The sole of an exoskeleton's left foot is split so that the toes can bend, and this piece is the hinge between the two plates. It also sets the shoe length. The gap between the plates is 22 mm for the smallest shoe and 44 mm for the largest. M4 threads for clamping lie 25 mm each side of centre, 11 mm behind the heel plate's front edge and 10 mm ahead of the toe plate's rear edge. Cup floors limit the room to 24 mm behind the first edge and 41 mm ahead of the second, and 96 mm across. At every step the toe bends up by as much as 50°, under the shoe, in dirt and damp. The plates carry the wearer's weight. The yearly need is 50.

A pinned hinge would collect grit and stand up under the shoe, so the hinge is a plain strip of polypropylene, which stands repeated bending and ignores water.

The smallest shoe is the hard case: 50° over 22 mm is a radius of 25 mm. At 1.5 mm thick the surface strains 0.75/25 = 3%, which polypropylene bears. With the gap at 44 mm the strain halves.

The strip is 82 mm long and fits between the cup floors with 3 mm to spare at the heel and 2 mm at the toe. It is 80 mm wide, so the toe plate cannot swing sideways much against the heel. About the foot's length so thin a strip twists easily, and there the shoe, strapped to both plates, has to steady the toe plate. Two round holes fix it to the heel plate. At the toe, two slots 26.5 mm long let the M4 screws move the full 22 mm.

It is cut flat from sheet and bends only in use.

The part in FreeCAD (millimetres):

```python
"""Toe flexure left.

X runs forward from the strip's heel end, 21 mm behind the heel plate's front edge; Z = 0 is its underside, on the plates.
FLEXURE and FLEXURE_SCREWS are measured forward from the ankle, with the gap at 22 mm.
"""

import FreeCAD as App
import Part
from FreeCAD import Vector

FLEXURE = (73, 155)
FLEXURE_T = 1.5
FLEXURE_SCREWS = (83, 126)
FLEXURE_Y = (-25, 25)
SHOE_TRAVEL = 22
CLEAR = {2.2: 2.4, 2.5: 2.9, 2.9: 3.3, 3: 3.4, 4: 4.5, 5: 5.5, 6: 6.6}


def even_edges(length, width, corner=3):
    end, half = length, width / 2
    return [(0, corner - half, half - corner), (corner, -half, half), (end - corner, -half, half), (end, corner - half, half - corner)]


def slot(x, y, travel, width):
    """A cutter through the sheet, its round ends centred travel apart."""
    radius = width / 2
    if not travel:
        return Part.makeCylinder(radius, FLEXURE_T + 2, Vector(x, y, -1))
    a, b = x - travel / 2, x + travel / 2
    low, high = y - radius, y + radius
    wire = Part.Wire([
        Part.LineSegment(Vector(a, low, -1), Vector(b, low, -1)).toShape(),
        Part.Arc(Vector(b, low, -1), Vector(b + radius, y, -1), Vector(b, high, -1)).toShape(),
        Part.LineSegment(Vector(b, high, -1), Vector(a, high, -1)).toShape(),
        Part.Arc(Vector(a, high, -1), Vector(a - radius, y, -1), Vector(a, low, -1)).toShape(),
    ])
    return Part.Face(wire).extrude(Vector(0, 0, FLEXURE_T + 2))


edges = even_edges(FLEXURE[1] - FLEXURE[0], 80, 4)
points = [Vector(x, low, 0) for x, low, high in edges] + [Vector(x, high, 0) for x, low, high in reversed(edges)]
sheet = Part.Face(Part.makePolygon(points + points[:1])).extrude(Vector(0, 0, FLEXURE_T))

# the slots set the shoe size
for x, travel in zip(FLEXURE_SCREWS, (0, SHOE_TRAVEL)):
    for y in FLEXURE_Y:
        sheet = sheet.cut(slot(x - FLEXURE[0] + travel / 2, y, travel, CLEAR[4]))

result = sheet
Part.show(result)
```
